On a small pushing robot the nose bar crosses the ends of two side rails and sticks out beyond them. Screws into the rail ends hold the bar; this part braces the outside corner behind it. Datum: the corner line where the rail's outer face meets the bar's rear face, at 90 degrees.
- Both faces are 38.1 mm high, with an 8.1 mm T-slot along the middle for M6 nuts.
- On the rail, another plate begins 32 mm from the corner.
- Shoves on the bar reach 580 N rearward.
- Students must be able to take it off with a hex key.
- Two a year.

An L fills this corner, and for two pieces the cheapest L is a slice of aluminium angle, sawn and drilled in a jig. Legs of 30 mm stay 2 mm short of the plate on the rail. A width of 28 mm sits inside the 38 mm faces.

Each leg has one 6.6 mm hole on its middle line, 20 mm from the corner, which puts the M6 screw over the slot and leaves room for its head beside the other leg. The wall is 5 mm. If the whole 580 N came on one leg at its hole, the lever to the other leg would be 15 mm: 8.7 N m on a 28 x 5 section is 75 MPa, under a third of what 6061-T6 yields at.

CAD program (CadQuery, mm):

```python
"""Corner bracket."""

import cadquery as cq

CLEAR = {3: 3.4, 4: 4.5, 5: 5.5, 6: 6.6, 8: 9, 10: 11}  # ISO 273 clearance holes
BRACKET, BRACKET_T, BRACKET_H, BRACKET_HOLE = 30, 5, 28, 20

bracket = (
    cq.Workplane("XY")
    .polyline([(0, 0), (BRACKET, 0), (BRACKET, BRACKET_T), (BRACKET_T, BRACKET_T), (BRACKET_T, BRACKET), (0, BRACKET)])
    .close()
    .extrude(BRACKET_H / 2, both=True)
    .cut(cq.Workplane("XZ").center(BRACKET_HOLE, 0).circle(CLEAR[6] / 2).extrude(-BRACKET_T))
    .cut(cq.Workplane("YZ").center(BRACKET_HOLE, 0).circle(CLEAR[6] / 2).extrude(BRACKET_T))
)

result = bracket
```
